We need the rear cross member of a small tracked vehicle's frame, 10 a year. Measure from its middle.

Two 50 mm square aluminium side rails butt against its front face, centred 135 mm to each side, with tops and undersides level with it. A motor plate joins its rear face along the bottom. Both ends are closed for good by 6 mm plates, whose outer faces must lie 160 mm from the middle, flush with the rails. All these joints are permanent.

An electronics box stands on top. Its two vertical M6 bolts pass right through this member, 55 mm to each side on the centre line, each in a sleeve 12 mm outside, which is welded in.

At full motor torque the motor plate twists the member by up to 190 N m about its length. It works outdoors and gets wet. The whole frame has to stay light.

The rails fix the height at 50 mm, and the permanent joints call for a weldable alloy. Square 6061 tube, 50 × 50 × 2.5 mm, matches the rails and needs only sawing and drilling.

A closed section suits the twist: 190 N m / (2 × 47.5² mm² × 2.5 mm) is 17 MPa in shear. That is low enough for welded 6061, so a thicker wall would only add mass.

The length is 308 mm, so that the two 6 mm end plates bring it to 320 mm. Two 12.2 mm holes pass through both walls at 55 mm each side and take the bolt sleeves, which keep the bolts from crushing the tube.

With both ends and the sleeves welded, hot air would blow through the last seam. A 5 mm vent in the underside lets it out and drains any water later.

The part in CadQuery (millimetres):

```python
"""Rear tube."""

import cadquery as cq

TUBE, WALL, TUBE_R = 50, 2.5, 3
FRAME_HALF = 160
RAIL_VENT_D = 5
CROSS_VENT_X = -10  # the vent in the underside lies 10 mm behind the middle
CRUSH_HOLE = 12.2
CRADLE_T = 6
REAR_HALF = FRAME_HALF - CRADLE_T  # leaves room for the 6 mm plate that is welded on each end
BOX_BOLT_Y = (-55, 55)

half = REAR_HALF
holes = [(0, y) for y in BOX_BOLT_Y]

bore = (
    cq.Workplane("XY")
    .box(TUBE - 2 * WALL, 2 * half, TUBE - 2 * WALL)
    .edges("|Y")
    .fillet(TUBE_R - WALL)
)
vent = (
    cq.Workplane("XY")
    .center(CROSS_VENT_X, 0)
    .circle(RAIL_VENT_D / 2)
    .extrude(-TUBE)
)

tube = (
    cq.Workplane("XY")
    .box(TUBE, 2 * half, TUBE)
    .edges("|Y")
    .fillet(TUBE_R)
    .cut(bore)
    .copyWorkplane(cq.Workplane("XY", origin=(0, 0, TUBE / 2)))
    .pushPoints(holes)
    .hole(CRUSH_HOLE)
    .cut(vent)
)

result = tube
```
